A turning column of steel tube, 114.3 x 4 mm, stands on a bearing hub. This part joins the two and shelters the seal under it from splashing oil. One per machine, 60 machines a year.

Datum: the hub's upper face, 160 mm across.
- Hub: pilot of 103.9 mm, 12 mm high; M8 threads on a 144 mm circle at 22.5° and every 45° on; a 6 mm dowel at 0° on the same circle, 6 mm proud.
- Tube: concentric, lower end at 12 mm, joined for good.
- Seal: up to 172 mm across, between the hub's face and a fixed cover of 206 mm at -9 mm.
- Fixed base: 215 mm across, top at -10 mm.
- Tilting moment 60 N m. The complete machine, 50 kg, is lifted here by M8 eyes.
- Place 1, at 0°, must be recognisable.

The part is turned from S355 plate, which welds well to the tube. Its web is 12 mm thick, as high as the pilot, so the 104 mm bore guides over 11 mm, all but its lead-in chamfer. The 60 N m pulls the most loaded of eight screws with only 4 x 60/(8 x 0.144) = 208 N.

The tube stands on the web in a socket of 114.9 mm. A collar 4 mm high round it is dressed with the weld into one fillet. It ends at 126 mm, so the M8 heads on the 144 mm circle clear it by 2.5 mm.

At the rim a skirt reaches 9 mm down, 208 mm inside and 215 mm outside. It ends level with the cover's top, 1 mm outside it and 1 mm above the base, so splashes from the side can't hit the seal directly.

Eight M8 threads on 188 mm take lifting eyes. A plain 8 mm hole at 0° marks place 1.

The part in CadQuery (millimetres):

```python
"""Foot flange. z = 0 is the skirt's lower edge; the hub's upper face, the brief's datum, lies at z = 9."""

import math
import cadquery as cq

lead_in = 0.5
edge = 1
clearance_hole = {2: 2.2, 4: 4.5, 5: 5.5, 6: 6.6, 8: 9, 10: 10.5}
upper_bearing = (12, 16, 10)  # needle cup HK1210
thrust_washer = (8.1, 21, 1)  # AS0821
dowel_6 = (6, 16)
base_h = 42
base_z = 2
floor_t = 9
floor_z = base_z + floor_t
post_recess = 2
post_z = floor_z - post_recess
gear_w = 7
gear_z = post_z + thrust_washer[2]
crank_t = 6.5
end_play = 0.25
bridge_z = gear_z + gear_w + end_play
bridge_h = bridge_z + upper_bearing[2] - floor_z
crank_z = floor_z + bridge_h + end_play
wheel_t = 7
wheel_gap = 1  # outlasts the width tolerance and the play of both main bearings
wheel_z = crank_z + crank_t + wheel_gap
hub_z = wheel_z + wheel_t
hub_flange_t = 12
hub_pilot_d = 104
foot_d, foot_t, foot_gap = 215, 21, 1
foot_z = base_z + base_h + foot_gap
skirt_bore = 208
skirt_h = hub_z + hub_flange_t - foot_z
bead_d, bead_h = 126, 4
foot_screw_r, foot_hole_r, foot_angles = 72, 94, [22.5 + 45 * k for k in range(8)]
mark_hole_d = 8
foot_dowel_depth = 7
tube_d = 114.3
tube_play = 0.6


def polar(radius, angle):
    return radius * math.cos(math.radians(angle)), radius * math.sin(math.radians(angle))


def ring_of(radius, angles):
    return [polar(radius, angle) for angle in angles]


def chamfered(corners):
    """The points of an outline, in which a corner given as (u, v, size) is cut off by that size."""
    points = []
    for k, (u, v, *size) in enumerate(corners):
        if not size:
            points.append((u, v))
            continue
        for near in (corners[k - 1], corners[(k + 1) % len(corners)]):
            share = size[0] / math.dist((u, v), near[:2])
            points.append((u + (near[0] - u) * share, v + (near[1] - v) * share))
    return points


socket_r = (tube_d + tube_play) / 2
# the collar round the tube's socket is dressed with the weld into one fillet
profile = chamfered([
    (skirt_bore / 2, 0),
    (foot_d / 2, 0, lead_in),
    (foot_d / 2, foot_t, edge),
    (bead_d / 2, foot_t),
    (socket_r + edge, foot_t + bead_h),
    (socket_r, foot_t + bead_h),
    (socket_r, foot_t),
    (hub_pilot_d / 2, foot_t),
    (hub_pilot_d / 2, skirt_h, edge),
    (skirt_bore / 2, skirt_h),
])
flange = cq.Workplane("XZ").polyline(profile).close().revolve(360, (0, 0, 0), (0, 1, 0))

flange = (
    flange.copyWorkplane(cq.Workplane("XY", origin=(0, 0, foot_t)))
    .pushPoints(ring_of(foot_screw_r, foot_angles))
    .hole(clearance_hole[8])
    # eight M8 holes for lifting eyes, and a plain hole that marks station 1
    .pushPoints(ring_of(foot_hole_r, foot_angles))
    .hole(8)
    .pushPoints([(foot_hole_r, 0)])
    .hole(mark_hole_d)
)

flange = (
    flange.copyWorkplane(cq.Workplane("XY", origin=(0, 0, skirt_h)))
    .pushPoints([(foot_screw_r, 0)])
    .circle(dowel_6[0] / 2)
    .cutBlind(foot_dowel_depth)
)

result = flange
```
